- Carries a 3D printer's head of about 650 g along two level 8 mm rods, and joins it to the belt that pulls it.
- Datum: middle of the flat face that the head is bolted to, at the lower rod's height. Depth runs from that face toward the rods.
- Rods: 13 mm deep, at heights 0 and 45; their spacing varies by about 0.2 mm.
- Ball bushes, 15 mm across and 24 long: two on the upper rod, 12.75 mm either side of the middle, and one in the middle of the lower.
- Belt: GT2, 6 mm wide, teeth down at height 27.3, between 7 and 17 mm deep. Its two cut ends meet here and pull with 70 N.
- Head: two M5 screws at 8.5 mm either side and two 5 mm pegs, 3 long, at 18.5 either side, all at height 20. It covers much of the face.
- A motor hangs above height 64; prints pass below -25.
- 150 a year.

Everything that needs shape faces the rods, so I print it in ABS with the mounting face down and the cradles and belt teeth upward. No mould pays for 150.

The plate is 7 mm thick and the cradles 12, just short of the bushes' axes, so a bush drops in from the open side. Ledges locate it lengthwise. The lower cradle is 0.4 mm taller than the upper ones, so uneven rods don't bind. Two cable ties hold each bush. They run in ring channels behind the cradle, and their heads sink 3.8 mm into the back, because the head lies against it.

Each belt end is pushed into a 0.9 mm slit with a flared mouth and ten full tooth grooves: 70 / 10 = 7 N a tooth. The left peg has a round hole, and the right one a slot with 0.4 mm of float either way. Lock nuts sit in hexagon pockets. Their roof under the belt grooves is only 0.9 mm, the piece's weak spot, and under the flared mouth it thins to nothing over the last millimetre.

CAD program (CadQuery, mm):

```python
"""Carriage. The mounting face lies on y = 0 with the rods toward -y, and z = 0 lies 34 below the lower rod's axis."""

import math

import cadquery as cq

HOLE_SHRINK = 0.2  # a printed hole comes out up to so much small, and is drawn with that allowance
ROD_Y = -13
ROD_LOW = 34
ROD_PITCH = 45
ROD_HIGH = ROD_LOW + ROD_PITCH
BUSH_D = 15
BUSH_L = 24
BUSH_X = 12.75
BUSHES = [(-BUSH_X, ROD_HIGH), (BUSH_X, ROD_HIGH), (0, ROD_LOW)]
PLATE_T, LEDGE_T, CRADLE_T, BAND_T = 7, 8.5, 12, 17
TOP_W, BAND_W, LOW_W, LIP_W = 58, 47, 43, 33
CRADLE_H, TOP_CORNER, LOW_CORNER = 24, 6.5, 10
PLATE_FOOT, LEDGE_TOP, BAND_FOOT, BAND_TOP = 20.5, 37, 50.8, 71.2
CRADLE_PLAY, POCKET_PLAY = 0.2, 0.3
BUSH_FLOAT = 0.4  # the lower bush takes up errors in the rods' spacing
TIE_OFFSET, TIE_SLOT, TIE_CORE, TIE_ROOM = 8, 4, 10, 12.5
TIE_POCKET = (5.2, 3.8, 8)  # sinks a tie's head into the plate's back
BELT_PITCH, BELT_GAP, BELT_SLIT, BELT_Z, BELT_FLOOR = 2, 1.1, 0.9, 61.3, 6  # GT2 belt, 6 wide, its back 0.63 thick
BELT_TEETH, BELT_TOOTH_H, MOUTH_LOW, MOUTH_HIGH = 23, 2.3, 3.4, 1.6
BELT_LOOP = (-1.5, 3)  # the gap between the two blocks
MOUNT_X, MOUNT_Z, MOUNT_HOLE, MOUNT_NUT_Y = 8.5, 54, 5.5, -4.6
PEG_X, PEG_D, PEG_H = 18.5, 5, 3  # two pegs locate the body on the carriage
PEG_FLOAT = 0.8  # the right peg's slot takes up the scatter of the two prints
LEAD_IN = 0.5
LOCK_NUT = {3: (5.5, 2.4, 4), 5: (8, 4.4, 6), 8: (13, 6, 9)}
NUT_PLAY = 0.2


def depth(y, x=0, z=0):
    """The upright plane at y; an extrusion from it runs toward the rods, along -y."""
    return cq.Workplane("XZ", origin=(x, y, z))


def both_sides(points):
    """A symmetric outline from its right half."""
    return points + [(-x, z) for x, z in reversed(points)]


PEGS = [(-PEG_X, MOUNT_Z), (PEG_X, MOUNT_Z)]
MOUNTS = [(-MOUNT_X, MOUNT_Z), (MOUNT_X, MOUNT_Z)]

top, under_top = ROD_HIGH + CRADLE_H / 2, ROD_HIGH - CRADLE_H / 2
lip_foot = ROD_LOW - CRADLE_H / 2
cradle_d = BUSH_D + CRADLE_PLAY
low_outline = both_sides([(LOW_W / 2 - LOW_CORNER, PLATE_FOOT), (LOW_W / 2, PLATE_FOOT + LOW_CORNER), (LOW_W / 2, BAND_FOOT)])


def low_part(width, foot, head, thick):
    """The lower outline between two heights, no wider than width."""
    window = cq.Workplane("XY", origin=(0, 0, (foot + head) / 2)).box(width, 2 * thick, head - foot)
    return depth(0).polyline(low_outline).close().extrude(thick).intersect(window)


def cradle(x, z, length):
    """The room for a bush on the rod at z, centred on x."""
    plane = cq.Workplane("YZ", origin=(x, ROD_Y, z))
    if z == ROD_LOW:
        profile = plane.slot2D(cradle_d + BUSH_FLOAT, cradle_d, 90)
    else:
        profile = plane.circle(cradle_d / 2)
    return profile.extrude(length / 2, both=True)


# lower plate, its ledge and the lip under the single bush
carriage = (
    low_part(LOW_W, PLATE_FOOT, BAND_FOOT, PLATE_T)
    .union(low_part(LOW_W, lip_foot, LEDGE_TOP, LEDGE_T))
    .union(low_part(LIP_W, lip_foot, ROD_LOW - BUSH_D / 3, CRADLE_T))
)

# bar for the upper pair
top_outline = both_sides([(TOP_W / 2, under_top), (TOP_W / 2, top - TOP_CORNER), (TOP_W / 2 - TOP_CORNER, top)])
carriage = carriage.union(depth(0).polyline(top_outline).close().extrude(CRADLE_T))

# belt band
carriage = carriage.union(
    depth(0, z=(BAND_FOOT + BAND_TOP) / 2).rect(BAND_W, BAND_TOP - BAND_FOOT).extrude(BAND_T)
)

# troughs for the rods, down to the ledges that locate the bushes
for z in (ROD_HIGH, ROD_LOW):
    window = cq.Workplane("XY", origin=(0, -LEDGE_T - BUSH_D / 2, z)).box(3 * TOP_W, BUSH_D, CRADLE_H)
    carriage = carriage.cut(cradle(0, z, 2 * TOP_W).intersect(window))

for x, z in BUSHES:
    # cradle
    carriage = carriage.cut(cradle(x, z, BUSH_L + POCKET_PLAY))
    # two ring channels for the ties, each with a pocket for the head
    for tie_x in (x - TIE_OFFSET, x + TIE_OFFSET):
        ring = (
            cq.Workplane("YZ", origin=(tie_x, ROD_Y, z))
            .circle(TIE_ROOM)
            .circle(TIE_CORE)
            .extrude(TIE_SLOT / 2, both=True)
        )
        pocket = cq.Workplane("XY", origin=(tie_x, -TIE_POCKET[1] / 2, z)).box(*TIE_POCKET)
        carriage = carriage.cut(ring).cut(pocket)

# belt slit with its flared mouth, the teeth, and the gap for the belt's ends
slit = (
    cq.Workplane("YZ")
    .polyline([
        (-BELT_FLOOR, BELT_Z),
        (-BELT_FLOOR, BELT_Z + BELT_SLIT),
        (MOUTH_HIGH - BAND_T, BELT_Z + BELT_SLIT),
        (-BAND_T, BELT_Z + BELT_SLIT + MOUTH_HIGH),
        (-BAND_T, BELT_Z - MOUTH_LOW),
        (MOUTH_LOW - BAND_T, BELT_Z),
    ])
    .close()
    .extrude(BAND_W, both=True)
)
teeth = (
    depth(-PLATE_T, z=BELT_Z - BELT_TOOTH_H / 2)
    .rarray(BELT_PITCH, 1, BELT_TEETH, 1)
    .rect(BELT_GAP, BELT_TOOTH_H)
    .extrude(BAND_T)
)
loop = (
    depth(-PLATE_T, x=sum(BELT_LOOP) / 2, z=(BELT_Z + BAND_FOOT) / 2)
    .rect(BELT_LOOP[1] - BELT_LOOP[0], BELT_Z - BAND_FOOT)
    .extrude(BAND_T)
)
carriage = carriage.cut(slit).cut(teeth).cut(loop)

# M5 screws and their nut pockets, which lie open underneath
screws = depth(0).pushPoints(MOUNTS).circle(MOUNT_HOLE / 2).extrude(BAND_T)
nut_corners = (LOCK_NUT[5][0] + NUT_PLAY) / math.cos(math.pi / 6)
nuts = depth(MOUNT_NUT_Y).pushPoints(MOUNTS).polygon(6, nut_corners).extrude(BAND_T)
carriage = carriage.cut(screws).cut(nuts)

# a hole for the peg that locates the body, and a slot for the one that keeps it square
peg_d = PEG_D + HOLE_SHRINK
peg_hole = depth(0).pushPoints(PEGS[:1]).circle(peg_d / 2).extrude(PEG_H + LEAD_IN)
peg_slot = depth(0).pushPoints(PEGS[1:]).slot2D(PEG_FLOAT + peg_d, peg_d).extrude(PEG_H + LEAD_IN)
carriage = carriage.cut(peg_hole).cut(peg_slot)

result = carriage
```
